- Two hand knobs sit sunk in the rear of a robot: the battery isolator and the brake release. Each needs a bracket, the same for both. 600 a year.
- Datum: top of the steel deck, at its outer edge, on the knob's centre line.
- Deck: 8 mm thick, with two M5 threads 11 mm in from the edge and 30 mm either side. A cabinet tube stands on it from 22 mm in.
- Knob units: the isolator seats from outside on an upright plane 6 mm beyond the deck's edge; the brake release lies against the back of the same face. Both axes lie 62 mm below the deck's top. A round body of 50 mm passes through that plane. Fixing is by M5, 40 mm either side of the axis, on the axis level.
- Load: about 1.2 N m of turning, and a 50 N push on the knob.
- Dry indoor air behind a cover.

The knob hangs below the deck while the threads are on top, so an angle is the simplest shape: a foot on the deck and a face hanging past its edge. I laser cut it from 3 mm mild steel, bend it once and powder coat it.

The foot reaches 26 mm back from the seating plane and stops 2 mm short of the cabinet tube. The face stands 3 mm off the deck's edge, which leaves room for the 3 mm inside radius of the bend.

A 50 N push, 62 mm below the foot, bends the 100 mm wide sheet with 3.1 N m. That is 3100 / 150 = 21 MPa. The width also leaves 10 mm outside the fixings' centres. The face runs 33 mm below the knob's axis, and its 52 mm opening clears the round body by 1 mm all round. All four screw holes are 5.5 mm.

The model, in CadQuery:

```python
"""Isolator bracket."""

import cadquery as cq

SEAM = 1
MEDIUM = 3
CLEAR = {3: 3.4, 4: 4.5, 5: 5.5, 6: 6.6, 8: 9}  # clearance holes by thread size
DECK_Z = 380
NOSE_W = 100
NOSE_SCREW_X = 30
BLOCK_SCREW_X = 40
ISOLATOR_Y, ISOLATOR_Z, ISOLATOR_W, ISOLATOR_SCREW_Y = 356, 318, 66, 339
ISOLATOR_BODY = 50
FRAME_Y = 328


def grid(xs, ys):
    return [(x, y) for x in xs for y in ys]


def pair(v):
    return (-v, v)


def shifted(centre, points):
    return [(centre[0] + x, centre[1] + y) for x, y in points]


ISOLATOR_SCREWS = grid(pair(NOSE_SCREW_X), [ISOLATOR_SCREW_Y])


def make_isolator_bracket():
    """Its foot lies on the deck, z = 0, and its face is y = 0."""
    drop, reach = ISOLATOR_Z - DECK_Z, ISOLATOR_Y - FRAME_Y - 2
    bottom = drop - ISOLATOR_W / 2
    return (
        cq.Workplane("YZ")
        .polyline([(-reach, 0), (-MEDIUM, 0), (-MEDIUM, bottom), (0, bottom), (0, MEDIUM), (-reach, MEDIUM)])
        .close()
        .extrude(NOSE_W / 2, both=True)
        .edges("|X").edges(">Y and >Z")
        .fillet(2 * MEDIUM)
        .edges("|X").edges(cq.selectors.NearestToPointSelector((0, -MEDIUM, 0)))
        .fillet(MEDIUM)
        .copyWorkplane(cq.Workplane("XY"))
        .pushPoints(shifted((0, -ISOLATOR_Y), ISOLATOR_SCREWS))
        .circle(CLEAR[5] / 2)
        .cutBlind(MEDIUM)
        .copyWorkplane(cq.Workplane("XZ"))
        .pushPoints([(0, drop)])
        .circle(ISOLATOR_BODY / 2 + SEAM)
        .cutBlind(MEDIUM)
        .copyWorkplane(cq.Workplane("XZ"))
        .pushPoints(grid(pair(BLOCK_SCREW_X), [drop]))
        .circle(CLEAR[5] / 2)
        .cutBlind(MEDIUM)
    )


result = make_isolator_bracket()
```
